At a drone's tail two battery leads leave between the decks, and a radio antenna stands out behind. One part should steady both. We build 500 drones a year.

Datum: the lower deck's top face, midway between two round spacers. These are 5 mm across, 29 mm apart and 30 mm high, up to the upper deck, which goes on last. The decks end 5 mm behind the spacers, and their edges must not chafe the leads.

The leads are 5.5 mm thick and run straight back, 4 mm left and right of the middle, 15 mm up. A cable tie binds them together just ahead of the spacers. When someone pulls the plug, the tie must meet a stop, not the solder joints.

The antenna is a crossbar, 27 mm behind the spacers. Its stem, 4 mm thick and 33 mm long, points forward, 23 mm to the right and 3.5 mm up. It is glued in. Keep metal away from it.

A block, two sleeves and an offset boom in one piece would need a costly mould for 500 a year. Printed from PA12 powder it needs none, and nylon does not disturb the antenna.

Two sleeves with 5.4 mm bores slide over the spacers before the upper deck goes on. They are 29.6 mm high, so the decks hold the guide in place with 0.4 mm of play and no screw.

Between them stands a wall, 6 mm thick and 21 mm high, with a 5.9 mm hole for each lead. The holes keep the leads at mid-height, clear of the deck edges. The cable tie can't pass them, so a pull on the plug goes into the wall and the two spacers. The leads must be threaded before the plug is soldered on.

A low arm reaches right to a boom, 7 mm square and 21 mm long, with a 4.2 mm hole for the stem. It ends 18 mm behind the spacers, close to the crossbar.

The part in build123d (millimetres):

```python
"""Lead guide. Slides over the two tail standoffs, keeps the battery leads off the plates' edges and carries the receiver's antenna on a boom"""

from build123d import *

PLATE_T, PLATE_GAP = 3, 30
STANDOFF_D, END_POST = 5, (128, 14.5)
RECEIVER_AT = (-84, -23)
GUIDE_T, GUIDE_H, GUIDE_POST_D, GUIDE_PLAY = 6, 21, 8.5, 0.4
LEAD_D = 5.5
LEAD_Y = 4
STEM_D, STEM_GLUE, STEM_WALL = 4, 0.2, 1.4
DIPOLE_AT = (-155, RECEIVER_AT[1], PLATE_T + 3.5)
BOOM_L = 18
UP = (Align.CENTER, Align.CENTER, Align.MIN)

boom, height = STEM_D + STEM_GLUE + 2 * STEM_WALL, DIPOLE_AT[2] - PLATE_T
with BuildPart() as guide:
    Box(GUIDE_T, 2 * END_POST[1], GUIDE_H, align=UP)
    with Locations((0, -END_POST[1])):
        Box(GUIDE_T, -DIPOLE_AT[1] - END_POST[1], 2 * height, align=(Align.CENTER, Align.MAX, Align.MIN))
    with Locations((GUIDE_T / 2, DIPOLE_AT[1])):
        Box(GUIDE_T / 2 + BOOM_L, boom, 2 * height, align=(Align.MAX, Align.CENTER, Align.MIN))
    with GridLocations(0, 2 * END_POST[1], 1, 2):
        Cylinder(GUIDE_POST_D / 2, PLATE_GAP - GUIDE_PLAY, align=UP)
        Cylinder((STANDOFF_D + GUIDE_PLAY) / 2, PLATE_GAP, align=UP, mode=Mode.SUBTRACT)
    with BuildSketch(Plane.YZ):
        with Locations((0, PLATE_GAP / 2)), GridLocations(2 * LEAD_Y, 0, 2, 1):
            Circle((LEAD_D + GUIDE_PLAY) / 2)
        with Locations((DIPOLE_AT[1], height)):
            Circle((STEM_D + STEM_GLUE) / 2)
    extrude(amount=BOOM_L, both=True, mode=Mode.SUBTRACT)

result = guide.part
```
